- Carries heat from a diffusion pump's boiler plate to a thermal switch, and holds the switch.
- The switch opens at 199 °C. The plate works at about 240 °C, must not trip the switch there, and must trip it before 300 °C. The air is at about 25 °C.
- Datum: the pump's axis, and the middle of a slot in the plate's rim.
- Slot: 18 wide, 3.2 high, from radius 224 out to the rim at 235. The strap is brazed in.
- Switch: 36 × 20, with its flat underside 67 above the slot's middle and its centre at radius 248. It has two M3 holes, at radii 237 and 251, screwed from below.
- The pump's vertical wall is at radius 228, and the strap must not touch it. A box begins at 318.
- 150 a year.

The switch's setting lies below the plate's working temperature, so the strap must lose part of the heat on the way. I estimate that it brings 0.7 of the plate's rise. At work the switch then sees 25 + 0.7 × 215 = 175 °C, and it opens with the plate near 270 °C. Both figures are still to be tested.

Copper, 14 wide and 3 thick, conducts well enough for that share over this length. The thickness fits the slot with 0.2 for braze.

The strip is laser-cut and bent twice into a C. The foot goes to the bottom of the slot, the back rises at a radius of 260, and the top returns inward under the switch. It stops at 231, about 3 short of the pump's wall, so that no heat leaks across.

The bends have 3 inside, one thickness. Two holes of 3.4 take the screws from below, clear of the bend.

The model, in CadQuery:

```python
"""Switch strap. Brings 0.7 of the boiler plate's rise to its switch: 175 C at work, and 199 C with the plate at about 270.

Z = 0 lies 94 below the slot's middle. The brief's radii run toward -X.
"""

import cadquery as cq

STRAP_W = 14
STRAP_T = 3
STRAP_FOOT = 94
STRAP_TOP = 161
SWITCH_HOLES = (-3, 11)
SWITCH_X = -248
M3_CLEAR = 3.4

OUTSIDE_X = -260 - STRAP_T / 2
INSIDE_X = OUTSIDE_X + STRAP_T
UNDERSIDE = STRAP_FOOT - STRAP_T / 2
OUTLINE = [
    (-224, UNDERSIDE),
    (OUTSIDE_X, UNDERSIDE),
    (OUTSIDE_X, STRAP_TOP),
    (-231, STRAP_TOP),
    (-231, STRAP_TOP - STRAP_T),
    (INSIDE_X, STRAP_TOP - STRAP_T),
    (INSIDE_X, UNDERSIDE + STRAP_T),
    (-224, UNDERSIDE + STRAP_T),
]

# bends have one thickness inside
strap = (
    cq.Workplane("XZ")
    .polyline(OUTLINE)
    .close()
    .extrude(STRAP_W / 2, both=True)
    .edges("|Y")
    .filter(lambda e: abs(e.Center().x - INSIDE_X) < 0.01)
    .fillet(STRAP_T)
    .edges("|Y")
    .filter(lambda e: abs(e.Center().x - OUTSIDE_X) < 0.01)
    .fillet(2 * STRAP_T)
)

holes = (
    cq.Workplane("XY", origin=(SWITCH_X, 0, STRAP_TOP))
    .pushPoints([(x, 0) for x in SWITCH_HOLES])
    .circle(M3_CLEAR / 2)
    .extrude(-STRAP_T)
)

result = strap.cut(holes)
```
